A lid on a bench device swings through 92° on two bearings. One is a bought friction insert; the other is this pin, through which the lid's wires also pass. Distances run along the axis from the hinge post's face.

- Post: aluminium, 6 mm thick here, with a reamed 10 mm hole. The pin must stay fixed in it.
- Lid lug: aluminium, from 4 to 10 mm off the post, with a reamed 12 mm hole. It turns on the pin and must not slide off away from the post.
- The pin goes in from the lug's side.
- Wires: a rubber grommet, 7.6 mm outside, lines the way through. Its collar and barb grip end faces 18 mm apart.
- Load: a 40 N push on the open lid, 330 mm from the axis, is caught by two stops about 10 mm from it. That puts some 640 N on each bearing, at the lug.
- Drips of buffer and alcohol reach it.
- We need 6,000 a year.

Wires through the axis mean a hollow pin, and the 640 N load decides whether the remaining wall is enough. A 7.5 mm bore grips the grommet lightly and leaves 1.27 mm of wall in the 10 mm spigot.

The weakest section is where the spigot enters the post, 7 mm from the lug's middle. There the stress is 640 x 7 / 68 mm³ = 66 MPa, well below what stainless 303 bears. That steel also turns cleanly and stands up to buffer and alcohol.

The spigot is 0.03 mm oversize, so it presses into the post and stays put. The journal is 11.94 mm across, which gives the lug 0.06 mm of play to turn. The step between them lands on the post's face and sets the depth.

A head 14 mm across and 2 mm thick keeps the lug from sliding off. Edges are broken by 0.3 mm, also at the bore, where a sharp mouth would cut the grommet.

CAD program (FreeCAD, mm):

```python
"""Hinge pin. z = 0 is the head's inner face, next to the lug; z runs toward the post, whose face is at z = 10.
POST_X and LUG_X are the distances of these two faces from the lid's middle."""

import FreeCAD as App
import Part
from FreeCAD import Vector

POST_X = 33
POST_CHEEK = 6
LUG_X = 23
JOURNAL_D = 12
SPIGOT_D = 10
PIN_BORE = 7.5
PIN_HEAD_D, PIN_HEAD_T, PIN_EDGE = 14, 2, 0.3


def hinge_pin_profile():
    """(radius, z) from the head's face to the tip; the spigot is 0.03 tight and the journal has 0.06 of play."""
    head, journal, spigot, e = PIN_HEAD_D / 2, JOURNAL_D / 2 - 0.03, SPIGOT_D / 2 + 0.015, PIN_EDGE
    shoulder = POST_X - LUG_X
    tip = shoulder + POST_CHEEK
    return [(head - e, -PIN_HEAD_T), (head, e - PIN_HEAD_T), (head, 0), (journal, 0), (journal, shoulder - e), (journal - e, shoulder), (spigot, shoulder), (spigot, tip - 2 * e), (spigot - e, tip)]


outside, bore, e = hinge_pin_profile(), PIN_BORE / 2, PIN_EDGE
back, tip = outside[0][1], outside[-1][1]
profile = outside + [(bore + e, tip), (bore, tip - e), (bore, back + e), (bore + e, back)]
points = [Vector(r, 0, z) for r, z in profile]
face = Part.Face(Part.makePolygon(points + [points[0]]))
pin = face.revolve(Vector(0, 0, 0), Vector(0, 0, 1), 360)

result = pin
Part.show(result)
```
